At the top of a mast rail a cord turns from going up to going down. Design the wheel that it runs over.

Distances along the axis are from the rail's face; the others are from the axis itself.

- Bearing: 625 ball bearing, 16 mm outside, from 3 to 8 mm off the rail. The wheel sits on its outer ring.
- Cord: 1.5 mm braided. Its centre must leave 10.5 mm from the axis on both sides, 5.5 mm off the rail. On the fixed rail, the side that runs down to the winch leans 4.7° out of the wheel's plane, toward the rail.
- The stud that carries the bearing has a 14 mm foot, 1.5 mm high, against the rail.
- A fixed guard lies 12.8 mm from the axis, and a plate closes the space 11 mm off the rail.
- The cord pulls with 12 N in use and 110 N when the winch stalls. It wraps half a turn and runs at 240 mm/s.
- Two wheels a year.

The cord's line fixes the groove: its floor has a radius of 10.5 - 0.75 = 9.75 mm. The bearing takes up 8 mm of that, so about 1.7 mm of wall is left between seat and groove. At stall the wheel carries 2 x 110 = 220 N. I turn it from 6061-T6, with groove and seat cut in one chucking so that they run true to each other.

The rim is 24 mm across. Its flanges stand 2.25 mm above the groove's floor, deeper than the cord is thick. The gap to the guard is 0.8 mm, too narrow for the cord to escape. The groove has a flat floor, 2 mm wide. Straight sides would be too tight for the cord from the winch: that cord runs 5.8 mm before it clears the rim and drifts 5.8 x tan 4.7° = 0.48 mm sideways, with only 0.25 mm free beside it, so it would rub on the flange's edge and fray. Each side of the groove therefore flares by 20° from the floor, to a mouth of 3.64 mm at the rim. That leaves (3.64 - 1.5) / 2 = 1.07 mm free beside the cord there, over twice the drift. The mouth's edges are rounded to 0.5 mm.

The width is 7 mm, centred on the bearing, which leaves 0.5 mm over the stud's foot. The bearing drops in from one side against a 1 mm shoulder. The 16.04 mm seat leaves room for retaining compound, so no press is needed.

The part in FreeCAD (millimetres):

```python
"""Sheave. z = 0 is its face toward the rail, 2 mm off the rail. The bearing goes in from the top against the shoulder, with retaining compound."""

import FreeCAD as App
import Part
from FreeCAD import Vector

RAIL = 15
EDGE = 0.3
MAST_GAP = 4
MAST_PITCH = RAIL + MAST_GAP
SHEAVE_D = 24
SHEAVE_W = 7
GROOVE_R = 1  # half the width of the groove's floor
MOUTH_R = 1.82  # half its width at the rim; the sides flare by 20 degrees for the cord that leans toward the winch
MOUTH_EDGE = 0.5
CORD_D = 1.5
BEARING = (5, 16, 5)  # 625: bore, outside, width
EYE_X = 8.5
CORD_R = MAST_PITCH - EYE_X


def turned(profile):
    """The half section (radius, z) of a turned piece."""
    points = [Vector(x, 0, z) for x, z in profile]
    return Part.Face(Part.makePolygon(points + points[:1]))


GROOVE_ROOT = CORD_R - CORD_D / 2
SHEAVE_SEAT, SHEAVE_BORE = BEARING[1] + 0.04, 14

lip, r, mid = (SHEAVE_W - BEARING[2]) / 2, SHEAVE_D / 2, SHEAVE_W / 2
section = turned([(SHEAVE_BORE / 2, 0), (r, 0), (r, mid - MOUTH_R), (GROOVE_ROOT, mid - GROOVE_R), (GROOVE_ROOT, mid + GROOVE_R), (r, mid + MOUTH_R),
                  (r, SHEAVE_W), (SHEAVE_SEAT / 2 + EDGE, SHEAVE_W), (SHEAVE_SEAT / 2, SHEAVE_W - EDGE), (SHEAVE_SEAT / 2, lip), (SHEAVE_BORE / 2, lip)])
part = section.revolve(Vector(0, 0, 0), Vector(0, 0, 1), 360)
rims = [e for e in part.Edges if isinstance(e.Curve, Part.Circle) and abs(e.Curve.Radius - r) < 1e-6]
rims.sort(key=lambda e: e.Curve.Center.z)
part = part.makeFillet(MOUTH_EDGE, rims[1:3])  # the two at the groove's mouth

result = part
Part.show(result)
```
